- Loose arm packed with a servo; it turns rods or links of thin wire. 100,000 a year.
- Shaft: 25 straight V teeth, 5.9 mm over the tips, 5.4 at the roots, 3.4 long, with an M3 thread 5 mm deep in its end.
- M3 screw: 5 mm long, head 5.6 across and 2.4 high.
- The servo's case ends 3.9 mm below the shaft's tip and must not be touched.
- Torque: 1.29 N m at stall, either way.
- Links at several radii between 10 and 15 mm, in any of four directions; lighter ones may sit closer in.
- Fitted and removed by hand, many times. Indoors, 60 C at most.

Four tapering arms give the four directions without refitting. Each has 1.3 mm holes at 7.5, 10.5, 13.5 and 16.5 mm radius.

A link in the outermost hole pulls 1.29 / 0.0165 = 78 N. At the edge of the hub the arm is about 7.9 mm wide and 2.2 thick, and bends at 78 x 12.2 / 22.6 = 42 MPa. PA6-GF30 takes that, and moulding gives the spline for nothing.

The socket is 0.015 mm tight on the flanks of each tooth and clear at tips and roots. It therefore has no play, yet pushes on by hand. It is 3.5 mm deep, so with the shaft's tip against the web the hub stays 0.4 mm above the case.

The web is 1.2 mm thick, which leaves 3.8 mm of the screw for the thread. The head sits in a 6.2 mm well. The hub is 8.6 mm across, about 1.3 mm of wall round the teeth.

The model, in FreeCAD:

```python
"""Horn. z = 0 is the hub's open end, toward the servo's case, and +z points away from the case; the shaft's tip comes to z = 3.5."""

import math
import FreeCAD as App
import Part
from FreeCAD import Vector

EDGE_R = 0.3
LEAD_IN = 0.3
SPLINE_TEETH, SPLINE_D, SPLINE_ROOT, SPLINE_LAND = 25, 5.9, 5.4, 0.12  # 25T servo horn spline: straight V serrations
HORN_R, HORN_TIP_R, HORN_ROOT_W, HORN_ARM_Z, HORN_ARM_T = 19.5, 2.2, 9.0, 4.0, 2.2
HORN_HOLE_D, HORN_HOLE_R, HORN_HOLE_PITCH, HORN_HOLES = 1.3, 7.5, 3, 4
HORN_HUB_D, HORN_H, HORN_WELL_D = 8.6, 6.5, 6.2
HORN_SOCKET, HORN_WEB, HORN_SCREW_CLEAR = 3.5, 1.2, 3.2  # 25T servo horn spline and M3 screw
HORN_PRESS, HORN_CREST_PLAY = 0.015, 0.05  # a push fit: tight on the flanks of each tooth, clear on both diameters


def polar(r, angle, z=0.0):
    return Vector(r * math.cos(angle), r * math.sin(angle), z)


def serration(outer_d, inner_d, thinner=0.0):
    """Corners of the spline's outline, four a tooth from one on +x, with its straight flanks drawn between two diameters."""
    pitch = 2 * math.pi / SPLINE_TEETH
    spread = (pitch * SPLINE_ROOT / 2 - 2 * SPLINE_LAND) / (SPLINE_D - SPLINE_ROOT)
    half = lambda d: (SPLINE_LAND - thinner + (SPLINE_D - d) * spread) / d
    return [polar(d / 2, k * pitch + side * half(d)) for k in range(SPLINE_TEETH) for d, side in ((inner_d, -1), (outer_d, -1), (outer_d, 1), (inner_d, 1))]


tip = HORN_R - HORN_TIP_R

# outline of one arm, between the corners where it meets its neighbours
taper = (HORN_ROOT_W / 2 - HORN_TIP_R) / tip
corner = HORN_ROOT_W / 2 / (1 + taper)
tip_start = Vector(tip, -HORN_TIP_R, HORN_ARM_Z)
tip_end = Vector(tip, HORN_TIP_R, HORN_ARM_Z)
arm = [
    Part.LineSegment(Vector(corner, -corner, HORN_ARM_Z), tip_start).toShape(),
    Part.Arc(tip_start, Vector(HORN_R, 0, HORN_ARM_Z), tip_end).toShape(),
    Part.LineSegment(tip_end, Vector(corner, corner, HORN_ARM_Z)).toShape(),
]
outline = Part.Wire([e.rotated(Vector(0, 0, 0), Vector(0, 0, 1), 90 * k) for k in range(4) for e in arm])
horn = Part.Face(outline).extrude(Vector(0, 0, HORN_ARM_T))

# upright edges between the arms, then the top rim
inner = [e for e in horn.Edges if math.hypot(e.CenterOfMass.x, e.CenterOfMass.y) < HORN_ROOT_W]
horn = horn.makeFillet(1.2, inner)
rim = [e for e in horn.Edges if e.CenterOfMass.z > HORN_ARM_Z + HORN_ARM_T - 0.01]
horn = horn.makeFillet(EDGE_R, rim)

holes = [
    Part.makeCylinder(HORN_HOLE_D / 2, HORN_ARM_T + 2, polar(HORN_HOLE_R + k * HORN_HOLE_PITCH, i * math.pi / 2, HORN_ARM_Z - 1))
    for k in range(HORN_HOLES)
    for i in range(4)
]
horn = horn.cut(holes)

hub = Part.makeCone(HORN_HUB_D / 2 - 0.1, HORN_HUB_D / 2, HORN_ARM_Z)
hub_top = Part.makeCylinder(HORN_HUB_D / 2, HORN_H - HORN_ARM_Z, Vector(0, 0, HORN_ARM_Z))
horn = horn.fuse(hub_top).fuse(hub).removeSplitter()

points = serration(SPLINE_D + HORN_CREST_PLAY, SPLINE_ROOT + HORN_CREST_PLAY, HORN_PRESS)
socket = Part.Face(Part.makePolygon(points + points[:1])).extrude(Vector(0, 0, HORN_SOCKET))
horn = horn.cut(socket)
horn = horn.cut(Part.makeCone(SPLINE_D / 2 + LEAD_IN, SPLINE_ROOT / 2 - 0.1, 2 * LEAD_IN))
horn = horn.cut(Part.makeCylinder(HORN_SCREW_CLEAR / 2, HORN_H))
horn = horn.cut(Part.makeCylinder(HORN_WELL_D / 2, HORN_H, Vector(0, 0, HORN_SOCKET + HORN_WEB)))

result = horn.removeSplitter()
Part.show(result)
```
